Where the end of a firestop collar meets the wall, rough plaster and the edges of several layers leave gaps that this piece must close. With x from the collar's end face, y from its front and z from mid-height, the end wall's inner face is x=1.5 mm, the rear lips of the long sides begin at x=31.5, the channel's floor is at z=-98 and the rail's inner face opposite it at z=100, an ear bent from the end wall lies under the rail with its lower face at z=98 and ends at x=15, the tray's side is at x=22.5 with its height from z=-76 to z=76, a foam block with pads above and below it fills the collar from x=26.5 between z=-80.5 and z=80.5, and the layers to be covered end at about y=75.5, 6 mm short of the wall. Service is dry, up to 54 °C, and it must char in a fire; 4,000 a year are needed.

A flat pad can cover all the layer edges at once. I make it 8 mm thick for the 6 mm space, so screwing the collar down squeezes it by a quarter and it follows the plaster.

It is a shallow C, 30 mm wide and 200 mm high. The arms reach to the rear lips above and below the tray. Between them a 161 mm high recess, for the foam block and its pads, sets the edge back to x=27.5. This still overlaps the tray's side by 5 mm, so the foam is pressed against it.

The height is set by the rail's inner face at z=100. A pad 196 mm high, from the channel's floor to the ear, would be 2 mm short of the rail from x=15 to the rear lip, and leave a slit and a strip of layer edge uncovered there. The soft foam takes up the extra 2 mm at the channel's floor and under the ear.

The outer corners have a 1.5 mm radius. The material is graphite-filled polyurethane foam, which chars in place. A steel-rule die cuts it from adhesive-backed sheet, and the adhesive holds it to the layers in front until the collar is on the wall.

The part in build123d (millimetres):

```python
"""Wall pad. Covers the edges of the layers up to the rear lips, and bears on the wall.

Drawn flat: x=0 is the end wall's inner face (the collar's x=1.5), y runs along the collar's height
from mid-height, and z=0 is the face on the layers (the collar's y=75.5), with the wall on the +z side.
"""

from build123d import *

WIDTH = 413
HEIGHT = 203
T, BEND_R = 1.5, 1.5
PLAY = 0.5
TOP = HEIGHT / 2
TAB_W = 25
TAB_X = 17.5
RAIL_LIP = 21
LIP_Z = TOP - RAIL_LIP
REAR_LIP_X = TAB_X + TAB_W / 2 + T
LINING_T = 6
PACKER_T = END_LINING_T = LINING_T + T + PLAY
LINING_X = T + END_LINING_T
TRAY_W = 356
SQUEEZE = 1
BLOCK_W = TRAY_W + 4 * SQUEEZE
BLOCK_X = (WIDTH - BLOCK_W) / 2
END_PAD_T, WALL_PAD_T = BLOCK_X + SQUEEZE - LINING_X, 8

with BuildPart() as part:
    with BuildSketch():
        # Up to the rail's inner face; the foam yields at the channel's floor and under the ear
        RectangleRounded(REAR_LIP_X - T, 2 * (TOP - T), BEND_R, align=(Align.MIN, Align.CENTER))
        with Locations((END_LINING_T + END_PAD_T, 0)):
            Rectangle(END_PAD_T, 2 * LIP_Z, align=(Align.MIN, Align.CENTER), mode=Mode.SUBTRACT)
    extrude(amount=WALL_PAD_T)

result = part.part
```
